Under a toy robot's nose we need a housing for three light sensors and a bumper switch. Measure in mm ahead of the robot's centre and up from the floor. It fixes under a deck 35.5 up, in an opening 67 wide that starts 56.6 ahead, by 2.6 screws from above at 60.4 ahead, 24.5 each side.

Each sensor sits behind a window block 8.6 wide, 7 high, 4.4 deep, centred 26 up; they look ahead and 55° to each side. The switch is 8 x 8 x 8.5, its back 58.7 ahead, its plunger forward, 30.2 up. A rib under the deck, 34.3 up, keeps it down. The bumper hangs from a pivot 70 ahead, 47 up. Its two arms, 16.3 to 18.5 off centre, reach down to 28.4, between 73.5 and 66.6 ahead. Stop them there and after a 7° swing back. A tongue joins them and runs out forward, 37 wide, its underside 33.2 up; the deck is cut away above it. Between the arms a plate as low as they are, 73.5 to 72.2 ahead, presses the plunger. Stay below 30 up beyond 76 ahead. The leads of the switch and the front sensor leave rearward, those of the side sensors upward, through holes in the deck 67.3 ahead, 25.7 each side. A nose-first fall brings 3.2 J. 100,000 yearly.

Everything goes in from above, so the bracket is an open box with no clips; its walls taper from 1.7 mm at the rim to 1.2 mm at the floor. The deck's rib keeps the switch down. The windows end 6 mm below the deck, and the front one lies where the deck is cut away, so all three must be glued in. Windows, switch and leads each drop into notches or between ribs that are open at the top. That also lets the mould open straight.

The front corners are cut at 55°, which turns the side windows the right way. The front window sits in a narrow snout that reaches 83 mm ahead, under the bumper and clear of the switch behind it. Each window lies 0.8 to 1.4 mm back in its mouth, as the walls lean, so a flat wall meets the bracket first.

The inside of the front wall stops the bumper's arms at rest, and a rib behind each arm stops it at the end of its swing. Two bosses take the screws. I choose ABS for its toughness in a fall; the 3.2 J drop still has to be tested.

The model, in build123d:

```python
"""Nose bracket."""

import math
from build123d import *

DRAFT, LEAST_DRAFT, SHUT_OFF = 1.0, 0.6, 3.0  # degrees; SHUT_OFF where the halves of a mould meet in a window
SIDES = (1, -1)  # right and left, as seen from in front; the nose points along -y
CASE_PILOT = 2.05
CASE_BOSS = 5.5
EDGE_Z = 35.5
NOSE_Z, NOSE_WALL = 21.0, 1.5
NOSE_FLOOR = NOSE_Z + NOSE_WALL
NOSE_FRONT, NOSE_REAR, NOSE_X, NOSE_CORNER_X, NOSE_CORNER_Y = -75.0, -57.2, 33.0, 26.0, -65.0
SNOUT_X, SNOUT_Y, SNOUT_TOP = 5.8, -83.0, 29.6
EYE_W = 8.6
EYE_L = 4.4
EYE_SET = 1.2
EYE_SIDE = ((NOSE_X + NOSE_CORNER_X) / 2, (NOSE_FRONT + NOSE_CORNER_Y) / 2)
EYES = [(0, SNOUT_Y, 0), (*EYE_SIDE, 55), (-EYE_SIDE[0], EYE_SIDE[1], -55)]  # x, y and bearing
NOSE_SCREWS = [(24.5, -60.4), (-24.5, -60.4)]
PIVOT_Y = -70.0
PIVOT_Z = 47.0
BUMPER_SWING = 7.0
TONGUE_Z = 33.2
ARM_X = 18.5
ARM_T = 2.2
ARM_REAR = -66.6
NOSE_BACK = NOSE_REAR - NOSE_WALL
PUSHER_Z = 28.4
PUSH_W = 8.0
PUSH_L = 8.5
PUSH_Z = 30.2


def tan(degrees):
    return math.tan(math.radians(degrees))


def rect(x0, y0, x1, y1, r=0.0):
    (x0, x1), (y0, y1) = sorted((x0, x1)), sorted((y0, y1))
    return [(x0, y0, r), (x1, y0, r), (x1, y1, r), (x0, y1, r)]


def both_sides(half):
    """A whole outline from its right-hand half, which is listed from front to back."""
    return [*half, *((-p[0], *p[1:]) for p in reversed(half))]


def outline(points, z=0.0, inset=0.0):
    """A closed wire through (x, y) or (x, y, corner radius), anticlockwise, moved in by inset (one number, or one for each edge)."""
    count, corners = len(points), []
    insets = inset if isinstance(inset, list) else [inset] * count
    for k, point in enumerate(points):
        before, here, after = (Vector(*points[(k + j) % count][:2], z) for j in (-1, 0, 1))
        a, b = (here - before).normalized(), (after - here).normalized()
        turn = a.cross(b).Z
        here += (b * insets[k - 1] - a * insets[k]) / turn
        if len(point) < 3 or not point[2]:
            corners.append([here])
            continue
        r, half = max(point[2] - math.copysign(1, turn) * insets[k], 0.1), math.acos(a.dot(b)) / 2
        corners.append([here - a * r * math.tan(half), here + (b - a).normalized() * r * (1 / math.cos(half) - 1), here + b * r * math.tan(half)])
    edges = []
    for corner, following in zip(corners, corners[1:] + corners[:1]):
        edges += [Edge.make_three_point_arc(*corner)] if len(corner) == 3 else []
        edges.append(Edge.make_line(corner[-1], following[0]))
    return Wire(edges)


def prism(points, z0, z1, draft=0.0, inset=0.0):
    """The outline at z0, drawn to z1; it narrows on the way by the draft."""
    if not draft:
        return Solid.extrude(Face(outline(points, z0, inset)), (0, 0, z1 - z0))
    return Solid.make_loft([outline(points, z0, inset), outline(points, z1, inset + abs(z1 - z0) * tan(draft))], ruled=True)


def post(x, y, z0, z1, d, draft=0.0):
    """A round post or hole of diameter d at z0; it narrows toward z1 by the draft."""
    base, high = Plane((x, y, z0), z_dir=(0, 0, z1 - z0)), abs(z1 - z0)
    return Solid.make_cone(d / 2, d / 2 - high * tan(draft), high, base) if draft else Solid.make_cylinder(d / 2, high, base)


def pilot(x, y, z0, z1, d):
    """A cored hole for a thread-forming screw, which enters at z0; it measures d where the thread grips."""
    return post(x, y, z0, z1, d + 0.06, LEAST_DRAFT)


def nose_plan():
    return both_sides([(NOSE_CORNER_X, NOSE_FRONT), (NOSE_X, NOSE_CORNER_Y), (NOSE_X, NOSE_REAR)])


def nose_form():
    """The bracket's outside, with the snout that carries the front window."""
    snout = prism(rect(-SNOUT_X, SNOUT_Y, SNOUT_X, NOSE_FRONT + 1), SNOUT_TOP, NOSE_Z, SHUT_OFF, inset=-0.2)
    return prism(nose_plan(), EDGE_Z, NOSE_Z, SHUT_OFF, inset=-0.3) + snout


def swung(y, z, degrees):
    """Where a point of the bumper lies once it has turned so far: y and z."""
    return tuple((Pos(0, PIVOT_Y, PIVOT_Z) * Rot(degrees, 0, 0) * Pos(0, y - PIVOT_Y, z - PIVOT_Z)).position)[1:]


def nose_gaps():
    """Notches in the bracket's walls, open to the top: mouth, seat and throat of three windows, the bumper's way and the switch's leads."""
    back = EYE_SET + EYE_L
    steps = [(EYE_W / 2 - 0.6, -1, EYE_SET), (EYE_W / 2 + 0.05, EYE_SET - 0.05, back + 0.1), (2.6, back, back + 1.6)]
    gaps = [Pos(x, y) * Rot(0, 0, a) * prism(rect(-half, y0, half, y1), NOSE_FLOOR, EDGE_Z + 1, -LEAST_DRAFT) for x, y, a in EYES for half, y0, y1 in steps]
    gaps.append(prism(rect(-2.8, SNOUT_Y + back, 2.8, NOSE_FRONT + 2), NOSE_FLOOR, EDGE_Z + 1, -LEAST_DRAFT))
    gaps.append(prism(rect(-ARM_X - 0.5, NOSE_FRONT - 1, ARM_X + 0.5, NOSE_FRONT + 2), TONGUE_Z - 1.2, EDGE_Z + 1, -DRAFT))
    gaps.append(prism(rect(-2.2, NOSE_BACK - 0.3, 2.2, NOSE_REAR + 1), NOSE_FLOOR + 1, EDGE_Z + 1, -LEAST_DRAFT))
    return gaps


ledge, stop = TONGUE_Z - 0.1, swung(ARM_REAR, PUSHER_Z, BUMPER_SWING)[0]
rib = lambda x0, y0, x1, y1, top: prism(rect(x0, y0, x1, y1), top, NOSE_FLOOR - 0.2, -LEAST_DRAFT)
with BuildPart() as nose:
    add(nose_form())
    add(prism(nose_plan(), EDGE_Z, NOSE_FLOOR, LEAST_DRAFT, inset=NOSE_WALL - (EDGE_Z - PUSH_Z) * tan(LEAST_DRAFT)), mode=Mode.SUBTRACT)
    for s in SIDES:
        add(rib(s * (ARM_X - ARM_T + 0.4), stop + 0.05, s * (ARM_X - 0.6), NOSE_BACK + 0.5, ledge))  # baffle, and stop for the bumper's arm
        add(rib(s * (PUSH_W / 2 + 0.2), NOSE_BACK - PUSH_L - 1.3, s * (PUSH_W / 2 + 1.2), NOSE_BACK + 0.5, ledge))  # switch pocket
        add(rib(s * 2, NOSE_BACK - PUSH_L - 1.3, s * (PUSH_W / 2 + 0.6), NOSE_BACK - PUSH_L - 0.3, ledge))
    add(rib(-0.5, NOSE_BACK - PUSH_L, 0.5, NOSE_BACK - 1, PUSH_Z - PUSH_W / 2))
    add([Pos(x, y) * Rot(0, 0, a) * rib(-EYE_W / 2 - 1.2, 0.8, EYE_W / 2 + 1.2, EYE_SET + EYE_L + 1.3, SNOUT_TOP) for x, y, a in EYES[1:]])  # sockets of the side windows
    add([post(x, y, EDGE_Z, NOSE_FLOOR - 0.2, CASE_BOSS, -LEAST_DRAFT) for x, y in NOSE_SCREWS])
    add([pilot(x, y, EDGE_Z, NOSE_FLOOR + 0.5, CASE_PILOT) for x, y in NOSE_SCREWS], mode=Mode.SUBTRACT)
    add(nose_gaps(), mode=Mode.SUBTRACT)

result = nose.part
```
